A camera drone of up to 3.2 kg lands on two skids, on gravel and verges. Each skid is held by two feet, 58 mm ahead of and 58 mm behind the aircraft's centre.

- The feet are sprung plastic jaws for a 7 mm round bar, which snaps in from below.
- In the top of each seat a pip, 2 mm thick, points down about 1 mm. It is there to stop the skid from sliding lengthways.
- The skid must reach past the camera's lens, which is 157 mm ahead of the centre, and equally far to the rear.
- Worst case: the whole weight comes down on one tip.
- A bent or lost skid is replaced in the field without tools.
- Light weight matters, as the aircraft is near its limit.
- 4,000 a year.

The landing on one tip decides this part. With a length of 336 mm the tip is 110 mm from the nearer foot, so 31 N bends the tube with 3.4 N m there. A 7 x 1 mm tube, weakened on top by the pip's hole, sees about 210 MPa. Plain plastic or paper laminate would break. 7075-T6 yields at about 500 MPa, so the tube itself would stand twice the weight.

That length brings each end 11 mm past the lens. The tube weighs about 18 g.

Drawn tube already has the right diameter for the jaws, so it is only sawn to length and drilled. Two 2.4 mm holes, 58 mm either side of the middle, go through the upper wall alone and take the pips with 0.4 mm of play. The skid is the same from both ends, and fits left or right. It is anodised against scratches and wet grass.

The model, in CadQuery:

```python
"""Skid. It lies along z; y is up in the aircraft."""

import cadquery as cq

SKID_D = 7
SKID_WALL = 1
SKID_L = 336
LEG_Y = 58
SKID_HOLE_D = 2.4


def tube(d, bore, length, z=0):
    return (
        cq.Workplane("XY", origin=(0, 0, z))
        .circle(d / 2)
        .circle(bore / 2)
        .extrude(length)
    )


leg_holes = (
    cq.Workplane("XZ")
    .pushPoints([(0, side * LEG_Y) for side in (-1, 1)])
    .circle(SKID_HOLE_D / 2)
    .extrude(-SKID_D)
)

skid = tube(SKID_D, SKID_D - 2 * SKID_WALL, SKID_L, -SKID_L / 2).cut(leg_holes)

result = skid
```
